A plastic shell holds the wearer's shin in an exoskeleton, but it is too limp to carry the knee's torque. Design the part that backs it and ties it to the leg bar. Datum: the middle of the shin, y to the rear.

- Shell: a U open to the front, 146 mm wide outside, its back at y = 72, outer corners of 60 mm radius, 100 mm high.
- Shell screws: M4 from inside, at y = −8 and 5 on both sides and 8 mm above and below the middle at the back.
- Shell holes: 11 mm, at y = 0 on both sides, 30 mm above and below the middle. The heads of the leg bar's M6 button screws lie sunk in them.
- Leg bar: flat, 36 mm wide, upright beside the shell, with two M6 threads 60 mm apart at y = 0. The shell may stand up to 10 mm off it.
- Load: 960 N fore and aft. Pulling forward, it comes half on each side through straps at the shell's front edges.
- Left and right legs, twenty a year in all.

Only one side of the shell has a bar, so half the pull, 480 N, comes in on the far side, about 150 mm away. That bends the part hardest near the bar: 480 × 0.15 = 72 N m. It also means the part must reach all the way round the back to the far side.

I make it a band of 6 mm 7075-T6, laser-cut flat and rolled to the shell's outline. The corners have 60 mm inside radius, ten times the thickness, which this hard alloy can take cold.

The width follows the bending: 80 mm at the bar, 44 mm across the back, 20 mm at the far side. Across the two bolt holes 67 mm of it are left, with 72,000 / (67 × 6² / 6) = 179 MPa. The corner next to the bar has about 63 N m on a 62 mm width, or 170 MPa. Both are little more than a third of yield.

The M4 holes are tapped in the band, so no nuts stand out. It is symmetrical about its mid-height, and turned over it fits the other leg.

The model, in build123d:

```python
"""Shin cuff bracket."""

import math
from collections import namedtuple
from build123d import *

FLANGE_D = 118
Cuff = namedtuple("Cuff", "half back radius front high straps droop rivets band z")
SHIN_CUFF = Cuff(71, 70, 58, -50, 100, [-30, 0], 26, [(0, 0), (13, 0)], [44, 20], 375)
CUFF_T = 4
CUFF_BOLT = 30
BAND_T, BAND_W, BAND_FRONT = 6, 80, -16
TOP_Z = 1450
PITCH = {3: 0.5, 4: 0.7, 5: 0.8, 6: 1, 8: 1.25, 10: 1.5}
CLEAR = {3: 3.4, 4: 4.5, 5: 5.5, 6: 6.6}
Holes = namedtuple("Holes", "kind d face spots deep blind sink", defaults=(False, None))  # kind: drill, tap or ream; sink: counterbore (d, depth)


def polar(r, angle):
    return r * math.cos(math.radians(angle)), r * math.sin(math.radians(angle))


def pilot_drill(holes):
    """The stock drill that makes a hole, or goes ahead of its tap or reamer."""
    return round(holes.d - 0.2, 1) if holes.kind == "ream" else round(holes.d - (PITCH[holes.d] if holes.kind == "tap" else 0), 2)


def pilot_depth(holes):
    """Full-diameter depth of the drill under a blind thread or reamed seat."""
    return holes.deep + (2 * PITCH[holes.d] if holes.kind == "tap" else 0.6)


def section(corners):
    """(radius, z) points from (diameter, z) corners; a third number chamfers that corner."""
    points, out = [Vector(c[0] / 2, c[1]) for c in corners], []
    for k, (corner, p) in enumerate(zip(corners, points)):
        near = (points[k - 1], points[(k + 1) % len(points)])
        out += [p + (q - p).normalized() * corner[2] for q in near] if len(corner) > 2 else [p]
    return [(p.X, p.Y) for p in out]


def turn(corners, grooves=(), mode=Mode.ADD):
    """Revolves a section about z, and cuts (floor diameter, z, width) grooves round it."""
    with BuildSketch(Plane.XZ) as half:
        Polygon(*section(corners), align=None)
        for d, z, wide in grooves:
            with Locations((d / 2, z)):
                Rectangle(FLANGE_D, wide, align=Align.MIN, mode=Mode.SUBTRACT)
    revolve(half.sketch, Axis.Z, mode=mode)


def sleeve(bore, d, low, high, mode=Mode.ADD):
    turn([(bore, low), (d, low), (d, high), (bore, high)], mode=mode)


def drill(*groups):
    for holes in groups:
        with BuildPart() as bit:
            sleeve(0, holes.d, -holes.deep, 0)
            if holes.blind:
                core, deep = pilot_drill(holes), pilot_depth(holes)
                turn([(0, -deep - 0.3 * core), (core, -deep), (core, -holes.deep), (0, -holes.deep)])
            if holes.sink:
                sleeve(0, holes.sink[0], -holes.sink[1], 0)
        add([holes.face * Pos(*spot) * bit.part for spot in holes.spots], mode=Mode.SUBTRACT)


def rounded(corners):
    """A face from (x, y) corners; a third number rounds that corner."""
    area = sum(a[0] * b[1] - b[0] * a[1] for a, b in zip(corners, corners[1:] + corners[:1]))
    with BuildSketch() as shape:
        Polygon(*[c[:2] for c in corners[::1 if area > 0 else -1]], align=None)
        for x, y, radius in (c for c in corners if len(c) > 2):
            fillet(shape.vertices().sort_by_distance((x, y, 0))[0], radius)
    return shape.sketch


def punch(d, spots):
    with Locations(*spots):
        Circle(d / 2, mode=Mode.SUBTRACT)


Leg = namedtuple("Leg", "start end at heading radius angle k")


class Fold:
    """The middle line of a bent sheet in XY: straight lengths and (radius, degrees to the left) bends. The blank's x runs along it, and its y is z."""

    def __init__(self, thick, start, heading, path):
        self.thick, self.legs, self.length, at = thick, [], 0, Vector(*start)
        for step in path:
            radius, angle = step if isinstance(step, tuple) else (0, 0)
            inner = radius - thick / 2
            k = 0.38 if inner <= thick else 0.43 if inner <= 3 * thick else 0.5
            run = math.radians(abs(angle)) * (inner + k * thick) if angle else step
            self.legs.append(Leg(self.length, self.length + run, at, heading, radius, angle, k))
            self.length += run
            at, heading = self.plane(self.legs[-1], 1).origin, heading + angle

    @classmethod
    def square(cls, thick, corners):
        """From the middle line's ends and its right-angled (x, y, radius) corners."""
        ways = [Vector(*b[:2]) - Vector(*a[:2]) for a, b in zip(corners, corners[1:])]
        radii, path = [0, *(c[2] for c in corners[1:-1]), 0], []
        for k, way in enumerate(ways):
            path += [(radii[k], math.copysign(90, ways[k - 1].cross(way).Z))] if k else []
            path.append(way.length - radii[k] - radii[k + 1])
        return cls(thick, corners[0], math.degrees(math.atan2(ways[0].Y, ways[0].X)), path)

    @staticmethod
    def centre(leg):
        return leg.at + Vector(*polar(leg.radius, leg.heading + math.copysign(90, leg.angle)))

    def plane(self, leg, share):
        heading = leg.heading + share * leg.angle
        at = self.centre(leg) - Vector(*polar(leg.radius, heading + math.copysign(90, leg.angle))) if leg.angle else leg.at + Vector(*polar(share * (leg.end - leg.start), heading))
        return Plane(at, x_dir=polar(1, heading), z_dir=polar(1, heading - 90))

    def flat(self, x, y, z):
        """Where a point on a straight leg lies in the blank."""
        found = [(leg, self.plane(leg, 0).to_local_coords(Vector(x, y, z))) for leg in self.legs if not leg.angle]
        leg, p = min((f for f in found if 0 <= f[1].X <= f[0].end - f[0].start), key=lambda f: abs(f[1].Z))
        return leg.start + p.X, z

    def strip(self, wide, corner=2):
        return rounded([(0, -wide / 2, corner), (self.length, -wide / 2, corner), (self.length, wide / 2, corner), (0, wide / 2, corner)])

    def bend(self, blank):
        def between(a, b):
            return blank & Face.make_rect(b - a, 4 * TOP_Z, Plane(((a + b) / 2, 0, 0)))

        def across(leg, share):
            x = leg.start + share * (leg.end - leg.start)
            cuts = [p.Y for edge in blank.edges() for p in edge.find_intersection_points(Edge.make_line((x, -TOP_Z), (x, TOP_Z)))]
            at, half = self.plane(leg, share), self.thick / 2
            return Face(Wire.make_polygon([at.from_local_coords(p) for p in ((0, min(cuts), -half), (0, max(cuts), -half), (0, max(cuts), half), (0, min(cuts), half))]))

        with BuildPart() as piece:
            for leg in self.legs:
                if not leg.angle:
                    at = self.plane(leg, 0)
                    extrude(at * Pos(-leg.start, 0, -self.thick / 2) * between(leg.start, leg.end), self.thick, dir=at.z_dir)
                elif abs(across(leg, 0).area - across(leg, 1).area) < 0.01:
                    revolve(across(leg, 0), Axis(self.centre(leg), (0, 0, leg.angle)), abs(leg.angle))
                else:
                    loft([across(leg, k / 8) for k in range(9)])
        return piece.part


def shell_screws(cuff, side):
    """Countersunk screws through the shell into the band: at a side, or with 0 at the back."""
    if side:
        return Holes("drill", CLEAR[4], Plane((side * (cuff.half - CUFF_T / 2), 0, 0), x_dir=(0, 1, 0), z_dir=(-side, 0, 0)), [(-8, 0), (5, 0)], CUFF_T)
    return Holes("drill", CLEAR[4], Plane.XZ.offset(CUFF_T / 2 - cuff.back), [(0, -8), (0, 8)], CUFF_T)


def shell_holes(cuff):
    """A shell fits either leg."""
    return [shell_screws(cuff, side) for side in (1, 0, -1)]


def band_holes(cuff):
    return [Holes("tap", 4, holes.face.offset(-CUFF_T), holes.spots, BAND_T) for holes in shell_holes(cuff)[:len(cuff.band) + 1]]


def band_blank(cuff):
    """The aluminium band that backs a cuff: wide on the leg bar, and tapered with its bending moment. The shin's goes on round to the inboard strap."""
    x, y, r = (size + (CUFF_T + BAND_T) / 2 for size in cuff[:3])
    fold = Fold.square(BAND_T, [(x, BAND_FRONT), (x, y, r), *([(-x, y, r), (-x, BAND_FRONT)] if cuff.band[1:] else [(-10, y)])])
    half = [(u, wide / 2) for leg, wide in zip(fold.legs[::2], (BAND_W, *cuff.band)) for u in (leg.start, leg.end)]
    half = [(*half[0], 4), *half[1:-1], (*half[-1], 4)]
    with BuildSketch() as blank:
        add(rounded(half + [(u, -v, *r) for u, v, *r in half[::-1]]))
        punch(CLEAR[6], [fold.flat(x, 0, s * CUFF_BOLT) for s in (1, -1)])
    return fold, blank.sketch


def bent(fold, blank):
    return fold.bend(blank)


def way(place, x=0, y=0, z=0):
    return (place * Pos(x, y, z)).position - place.position


cuff = SHIN_CUFF

with BuildPart() as band:
    add(bent(*band_blank(cuff)))
    drill(*band_holes(cuff))

result = band.part
```
